Four of these posts carry the upper half of a delivery robot above its electronics bay, so we need 6,000 a year.

Each stands between two flat steel decks, 4 mm thick, whose facing sides are 234 mm apart. Both decks have a 5.5 mm hole on the post's axis. From 50 to 53 mm above the lower deck, the post passes a third deck through an opening 22 mm square.

When someone shoves the robot's locked door, one post sees at worst about 600 N down or 450 N up, with 150 N sideways at its upper end. Cable harnesses run beside the posts and need something to be tied to. The bay is dry and indoors. Post lengths must match closely, or the upper deck will rock.

A straight member with one fixing at each end suits stock profile: 20 × 20 mm in 6063-T6 with 6 mm slots, sawn to 234 mm. It passes the middle deck with 1 mm to spare all round. The profile's core hole is 4.2 mm, the tapping size for M5, so both ends are threaded 16 mm deep without drilling. The slots give the harness ties a hold.

With both ends clamped, the sideways load bends the post with 150 × 117 = 17,600 N mm. The section modulus is about 790 mm³, so the stress is 22 MPa, far below the alloy's yield. The 450 N pull is light work for an M5 thread.

The saw's length stop matters more than strength here: four posts from one setting keep the deck level.

CAD program (FreeCAD, mm):

```python
"""Lower post."""

import FreeCAD as App
import Part
from FreeCAD import Vector

BASE_DECK, DRIVE_DECK = (259, 4), (497, 4)
BASE_TOP = sum(BASE_DECK)
POST, POST_CORE = 20, 4.2  # 20 x 20 slot 6 profile

POST_THREAD = 16


def post_outline():
    """The corners of the 20 x 20 profile with four 6 mm slots."""
    h = POST / 2
    side = [(-h + 1, -h), (-3, -h), (-3, -h + 2), (-5.5, -h + 2), (-5.5, -7), (-3, -4.5)]
    side += [(-x, y) for x, y in side[::-1]]
    return [
        App.Rotation(Vector(0, 0, 1), 90 * turn).multVec(Vector(x, y, 0))
        for turn in range(4)
        for x, y in side
    ]


def post(length):
    corners = post_outline()
    outline = Part.makePolygon(corners + corners[:1])
    profile = Part.Face(outline).extrude(Vector(0, 0, length))
    profile = profile.cut(Part.makeCylinder(POST_CORE / 2, length))
    for z in (0, length - POST_THREAD):
        profile = profile.cut(Part.makeCylinder(5 / 2, POST_THREAD, Vector(0, 0, z)))
    return profile


LOWER_POST_L = DRIVE_DECK[0] - BASE_TOP


def make_lower_post():
    return post(LOWER_POST_L)


result = make_lower_post()
Part.show(result)
```
